This wall separates two battery bays from the wiring space of a rack case and stops each 23 kg cartridge as it is pushed home. Sizes in mm; x from the centre plane, z from the lower edge of the case's rack ears, y back from the wall's front face.

- Case: floor at z 3, side walls at x ±214.5, cover's underside at z 85.3.
- A central divider ends on the front face and brings about 110 N of floor load.
- Cartridges, centred at x ±105, 192 wide and from z 5 to 79.5, must stop with their rear at y −4. They are backed inside by an edge at z 38.5 to 40, within 85 of their centre.
- Two guard legs on each cartridge pass through: 1.5 x 19, at ±94.25 from its centre, z 16 to 35.
- Sockets at x ±105, z 58: a collar 48.7 x 15.5 and two 6 mm bosses at ±37, all free to float 1.5 each way.
- Fuse holders behind, with screws at x ±178 ±16, z 50.
- Air must pass. 8,000 a year.

The wall is a panel with many openings, which is turret work: 1.2 mm steel, punched, then four flanges bent forward on the brake. The flanges make it 15 mm deep, give spot-weld laps to floor and side walls, and support the cover along the top. As a beam 82 mm high it takes the divider's 110 N easily: 110 x 429 / 4 = 11.8 Nm on about 800 mm³, for the web alone, is 15 MPa at the leg slots beside the middle, the weakest section.

Two embossed buttons for each cartridge stand 4 mm forward, 70 mm either side of its centre at z 38. They meet the tray right where the edge inside backs it, so the thin tray wall isn't dented.

The socket's boss holes are 9 mm, which gives the 1.5 mm of float; the collar's opening, 52.1 x 18.9 mm, has slightly more, so the bosses set the limit. Slots of 6 x 25 mm pass the legs with at least 2 mm a side to spare when the cartridge is centred. Thirty-six 4.5 mm holes behind each bay let air through.

The model, in FreeCAD:

```python
"""Bulkhead."""

import FreeCAD as App
import Part
from FreeCAD import Vector

BOTH = (1, -1)
HALF = 216
BOTTOM = 1.5
TOP = 86.5
PAN_T, T = 1.5, 1.2  # the pan's sheet, and that of cover and inner panels
FLOOR = BOTTOM + PAN_T
INSIDE = HALF - PAN_T
UNDER = TOP - T
SKIRT_END = 76.5
BAY_X = 105
BULKHEAD_Y, FLANGE = 592, 15  # the wall's front face behind the front of the rack ears, and its depth over the flanges
RUNNER_H = 2
TRAY_W = 192
TRAY_L = 582
TRAY_T = 1
TRAY_Y = 6
TRAY_Z = FLOOR + RUNNER_H
STOP_T = 1.5
STOP_H = 35
LEG_Z = (11, 30)
PLUG_Z = 53
FUSE_SCREW_DX = 16
POLES = (-15, 0, 15)
PRONG = (12.8, 9.6)
NOSE, NOSE_PLAY, FUNNEL = (POLES[2] - POLES[0] + PRONG[0], PRONG[1]), 0.25, 2
COLLAR = [size + 2 * (NOSE_PLAY + FUNNEL + 0.7) for size in NOSE]
JACK_SCREW_X = 37
BOSS_D = 6
FLOAT = 1.5
JACK_Z = TRAY_Z + PLUG_Z
FEED_FUSE_X = 178
FEED_FUSE_Z = 50
CLEAR_M3 = 3.4
EMBOSS_D, EMBOSS_H = 6, BULKHEAD_Y - TRAY_Y - TRAY_L


def prism(points, along):
    return Part.Face(Part.makePolygon(points + points[:1])).extrude(along)


def bent(sheet, along):
    """Rounds the two bends of a folded sheet, with inside radius T."""
    for y, radius in ((0, T), (T, 2 * T)):
        bends = [
            edge for edge in sheet.Edges
            if abs(edge.CenterOfMass.y - y) < 1e-6
            and edge.tangentAt(edge.FirstParameter).cross(along).Length < 1e-6
        ]
        sheet = sheet.makeFillet(radius, bends)
    return sheet


def cross_panel(side):
    """A panel across the pan, its front at y = 0, with four flanges forward."""
    lip, wide, high = T - FLANGE, side - 2 * T - 2, SKIRT_END - 3
    upright = prism(
        [Vector(-wide, y, z) for y, z in (
            (lip, FLOOR), (T, FLOOR), (T, UNDER), (lip + 3, UNDER),
            (lip + 3, UNDER - T), (0, UNDER - T), (0, FLOOR + T), (lip, FLOOR + T),
        )],
        Vector(2 * wide, 0, 0),
    )
    across = prism(
        [Vector(x, y, FLOOR + 5) for x, y in (
            (side, lip), (side, T), (-side, T), (-side, lip),
            (-side + T, lip), (-side + T, 0), (side - T, 0), (side - T, lip),
        )],
        Vector(0, 0, high - (FLOOR + 5)),
    )
    return bent(upright, Vector(1, 0, 0)).fuse(bent(across, Vector(0, 0, 1))).removeSplitter()


def round_hole(x, z, radius):
    return Part.makeCylinder(radius, T, Vector(x, 0, z), Vector(0, 1, 0))


def window(x, z, width, height):
    return Part.makeBox(width, T, height, Vector(x - width / 2, 0, z - height / 2))


def jack_holes(x, z, play):
    return [window(x, z, COLLAR[0] + 2 * play + 0.4, COLLAR[1] + 2 * play + 0.4)] + [
        round_hole(x + k * JACK_SCREW_X, z, BOSS_D / 2 + play) for k in BOTH
    ]


bulkhead = cross_panel(INSIDE)

for s in BOTH:
    fuse_holes = [
        round_hole(s * FEED_FUSE_X + k * FUSE_SCREW_DX, FEED_FUSE_Z, CLEAR_M3 / 2)
        for k in BOTH
    ]
    leg_slots = [  # for the cartridges' guard legs
        window(
            s * BAY_X + k * (TRAY_W - 2 * TRAY_T - STOP_T) / 2,
            TRAY_Z + sum(LEG_Z) / 2,
            6,
            LEG_Z[1] - LEG_Z[0] + 6,
        )
        for k in BOTH
    ]
    vents = [
        round_hole(s * BAY_X + 8 * (i - 5.5), 25 + 8 * (j - 1), 2.25)
        for i in range(12)
        for j in range(3)
    ]
    bulkhead = bulkhead.cut(
        jack_holes(s * BAY_X, JACK_Z, FLOAT) + fuse_holes + leg_slots + vents
    )

embosses = [
    Part.makeCone(
        EMBOSS_D / 2 + EMBOSS_H,
        EMBOSS_D / 2,
        EMBOSS_H,
        Vector(s * BAY_X + k * 70, 0, TRAY_Z + STOP_H - 2),
        Vector(0, -1, 0),
    )
    for s in BOTH
    for k in BOTH
]
bulkhead = bulkhead.fuse(embosses).cut([e.translated(Vector(0, T, 0)) for e in embosses])

result = bulkhead.removeSplitter()
Part.show(result)
```
